- Purpose: props up the rear of the plate under the driver's saddle, over the battery of a small electric vehicle.
- Datum: the middle of the deck's top face, directly under this part.
- The deck is 4 mm aluminium. An upright 8 mm plate stands under it in the same plane, and reaches 100 mm to each side.
- The saddle's plate, 8 mm aluminium, has its underside 107.5 mm above the deck.
- The battery is 144 mm wide and 95 mm high. It stands centred on the deck and slides out rearward through this part.
- A cover's inner walls are at least 105 mm from the middle on each side.
- Load: a 75 kg driver at the very back of the saddle puts 670 N here, through the saddle's plate. Two screws load that plate, 64 mm either side of the middle and 67 mm behind this part.
- One for each vehicle, 100 a year.

The battery has to pass through, so the prop is a portal with an opening of 150 x 97.5 mm. That leaves 3 mm beside the battery and 2.5 mm above it.

What remains under the saddle's plate is a beam only 10 mm deep. Alone it would be too weak: the plate can spread the load along it, and 670 N over the 150 mm opening gives 670 x 150 / 8 = 12,600 N mm, or 126 MPa on a 6 x 10 section, where 6061-T6 keeps only about 100 MPa beside a weld. It's enough because the plate is welded on top: with just a 30 mm wide strip of it, the beam becomes a T 18 mm deep with a second moment of area of 5,670 mm4, and its lower edge, 12.2 mm from the neutral axis, sees 12,600 x 12.2 / 5,670 = 27 MPa.

The legs widen from about 13 mm at the top to 23 mm at the foot. This gives a longer weld on the deck and some stiffness when the driver sways. The feet end 98 mm from the middle, so they stand over the upright plate below and the load goes straight down.

The whole shape is one flat profile, laser-cut from 6 mm 6061-T6 and welded at top and bottom.

The model, in build123d:

```python
"""Battery hoop, drawn in the front view: y is the height above the ground, with the deck's top face at y = 467, and z runs through the thickness."""

import math
from build123d import *

DECK_Z = 463
DECK_T = 4
TABLE_Z = 574.5
Z = Vector(0, 0, 1)


def both_halves(half):
    """An outline that is symmetric about its y axis, from its right half."""
    return [*half, *((-p[0], *p[1:]) for p in reversed(half) if p[0])]


def outline(corners):
    """A face from corners (x, y); a third number rounds the corner or, if negative, chamfers it."""
    points, marks = [Vector(c[0], c[1]) for c in corners], []
    for k, p in enumerate(points):
        r = corners[k][2] if len(corners[k]) > 2 else 0
        a, b = (points[k - 1] - p).normalized(), (points[(k + 1) % len(points)] - p).normalized()
        half = math.radians(a.get_angle(b)) / 2
        back = r / math.tan(half) if r > 0 else -r
        marks.append((p + a * back, p + (a + b).normalized() * (r / math.sin(half) - r) if r > 0 else None, p + b * back))
    edges = []
    for (start, crown, end), (following, _, _) in zip(marks, marks[1:] + marks[:1]):
        if (end - start).length > 1e-6:
            edges.append(Edge.make_line(start, end) if crown is None else Edge.make_three_point_arc(start, crown, end))
        if (following - end).length > 1e-6:
            edges.append(Edge.make_line(end, following))
    return Face(Wire(edges))


def pad(corners, thickness, z=0, mode=Mode.ADD, taper=0):
    """Feature: extrudes an outline upward from height z."""
    extrude(Pos(0, 0, z) * outline(corners), amount=thickness, dir=Z, mode=mode, taper=taper)


foot = DECK_Z + DECK_T
with BuildPart() as part:
    pad(both_halves([(88, TABLE_Z, 3), (98, foot), (75, foot), (75, TABLE_Z - 10, 3)]), 6)

result = part.part
```
